A forked arm lever turns in two ball bearings, but a cord passes between the fork's cheeks, right across the axis. A through shaft is therefore impossible, and each cheek needs its own stub. Measure from the cheek's outer face. Inward, the cheek is 3.7 mm thick with a reamed 8 mm bore, and nothing may stand out into the cord's slot. Outward, the bearing begins at 0.5 mm: size 698, bore 8 mm, width 6 mm, inner ring 11.5 mm across. Only the inner ring may be touched. Each stub carries up to 480 N while the arm swings through 160°, all day, in damp air. The lever is aluminium. 400 a year.

Everything is round and short, so the stub is turned, with the pressed end in one chucking and the bearing seat in a second. Stainless 420 resists damp and is hard enough for a pressed ring.

The inner end is 8.04 mm in diameter for a firm press in the 8 mm bore. It is 3.6 mm long, 0.1 mm short of the slot, so the cord never meets an edge. A collar 0.5 mm high sets the bearing's distance. At 10.5 mm across it stays inside the 11.5 mm ring and cannot rub on the outer one. The seat beyond it is 8.006 mm in diameter and 6 mm long, a light press, with a chamfer to start the ring.

Bending at the cheek is 480 N × 3.5 mm = 1.7 N m, or 33 MPa on an 8 mm section, so the bearing's bore sets the size, not strength.

CAD program (CadQuery, mm):

```python
"""Lift journal."""

import cadquery as cq

TIGHT = 0.04  # interference of the pressed end in the cheek's bore
LEVER_ROOM = 13
HUB_W = 12
HUB_SLOT = 4.6
BEARING = (8, 11.5, 19, 6)  # 698: bore, inner ring, outside, width


def journal_profile():
    """z = 0 lies on the lever's cheek: the pressed end is below, the collar and the bearing's seat above."""
    tight, r, cheek, collar = (BEARING[0] + TIGHT) / 2, BEARING[0] / 2 + 0.003, (HUB_W - HUB_SLOT) / 2 - 0.1, (LEVER_ROOM - HUB_W) / 2
    end = collar + BEARING[3]
    return [(0, -cheek), (tight - 0.3, -cheek), (tight, 0.3 - cheek), (tight, 0), (5.25, 0), (5.25, collar), (r, collar), (r, end - 0.5), (r - 0.5, end), (0, end)]


profile = journal_profile()

result = cq.Workplane("XZ").polyline(profile).close().revolve(360, (0, 0, 0), (0, 1, 0))
```
